The angle sensor at the back of a servo motor needs a lid that keeps out oil mist and dust to IP54 and stands up to knocks in a machine hall. It seats on a flat machined face with four M4 threads on a 149 mm circle, at 45 degrees to the vertical. From that face the shaft's end screw rises 30.6 mm on the axis, and a cable socket with its plug reaches out to a radius of 64 mm and 10 mm up; screw heads on a 195 mm circle must stay free, and no more than 45 mm of depth is available. Plan for 6,000 a year.

A cup die-cast in A380 takes knocks and comes out with its seal groove and screw holes finished, so nothing is machined.

Inside it is 129 mm across at the face, which just clears the socket, and 32 mm deep, 1.4 mm more than the end screw needs. With 2 mm walls the cup is 34 mm high. Its sides lean by 2 degrees to leave the die, and the outer edge is rounded by 7 mm.

The flange is 4 mm thick and grows four ears for the screws. In its face runs a groove 1.55 mm deep for a 2 mm O-ring, which squeezes the cord by 22%. The groove's inner wall is 132 mm across and the ring's bore 130 mm, so the ring grips it and stays in place while the cover is fitted.

The model, in build123d:

```python
"""Resolver cover. A cup over the resolver and its wires."""

import math
from build123d import *

CLEAR = {3: 3.4, 4: 4.5, 5: 5.5, 8: 9}
GLAND_W = 2.65
COVER_D, COVER_WALL, COVER_FLANGE_D, COVER_FLANGE_T, COVER_EDGE = 133, 2, 144, 4, 7
COVER_CIRCLE, COVER_EAR, COVER_FLATS, COVER_H = 149, 12, 141, 34
COVER_GROOVE = 132
COVER_GLAND = 1.55


def polar(radius, angle):
    return radius * math.cos(math.radians(angle)), radius * math.sin(math.radians(angle))


def ring_of(circle, count, start):
    """The places of a hole circle."""
    return [polar(circle / 2, start + 360 * k / count) for k in range(count)]


def outline(points, plane=Plane.XY):
    """A sketch through points (x, y), or (x, y, radius) where the corner is rounded."""
    with BuildSketch(plane) as sketch:
        with BuildLine():
            Polyline(*[p[:2] for p in points], close=True)
        make_face()
        for x, y, radius in (p for p in points if len(p) == 3):
            fillet(sketch.vertices().sort_by_distance((x, y, 0))[0], radius)
    return sketch.sketch


def section(points):
    """The half section of a round piece, through points (r, z)."""
    return outline(points, Plane.XZ)


def post(d, high, angle=2):
    """A drafted boss or core pin: d across at z = 0, wider toward z = high."""
    with BuildPart() as cone:
        wide = d / 2 + abs(high) * math.tan(math.radians(angle))
        revolve(section([(0, 0), (d / 2, 0), (wide, high), (0, high)]), Axis.Z)
    return cone.part


COVER_HOLES = ring_of(COVER_CIRCLE, 4, 45)

outer, inner, lean = COVER_D / 2, COVER_D / 2 - COVER_WALL, COVER_H * math.tan(math.radians(2))
with BuildPart() as cover:
    with BuildSketch() as flange:
        Circle(COVER_FLANGE_D / 2)
        Rectangle(COVER_FLATS, COVER_FLATS, mode=Mode.INTERSECT)
        with Locations(*COVER_HOLES):
            Circle(COVER_EAR / 2)
        fillet(flange.vertices(), 4)
    extrude(amount=COVER_FLANGE_T, taper=2)
    revolve(section([(0, 0), (outer, 0), (outer - lean, COVER_H, COVER_EDGE), (0, COVER_H)]), Axis.Z)
    fillet(cover.edges().filter_by(GeomType.CIRCLE).filter_by(lambda e: abs(e.center().Z - COVER_FLANGE_T) < 0.01 and inner < e.radius < outer), 1.5)
    revolve(section([(0, 0), (inner, 0), (inner - lean, COVER_H - COVER_WALL, COVER_EDGE - COVER_WALL), (0, COVER_H - COVER_WALL)]), Axis.Z, mode=Mode.SUBTRACT)
    r = COVER_GROOVE / 2
    revolve(section([(r - 0.15, 0), (r, COVER_GLAND, 0.5), (r + GLAND_W - 0.15, COVER_GLAND, 0.5), (r + GLAND_W, 0)]), Axis.Z, mode=Mode.SUBTRACT)
    with Locations(*COVER_HOLES):
        add(post(CLEAR[4], COVER_FLANGE_T, 3), mode=Mode.SUBTRACT)

result = cover.part
```
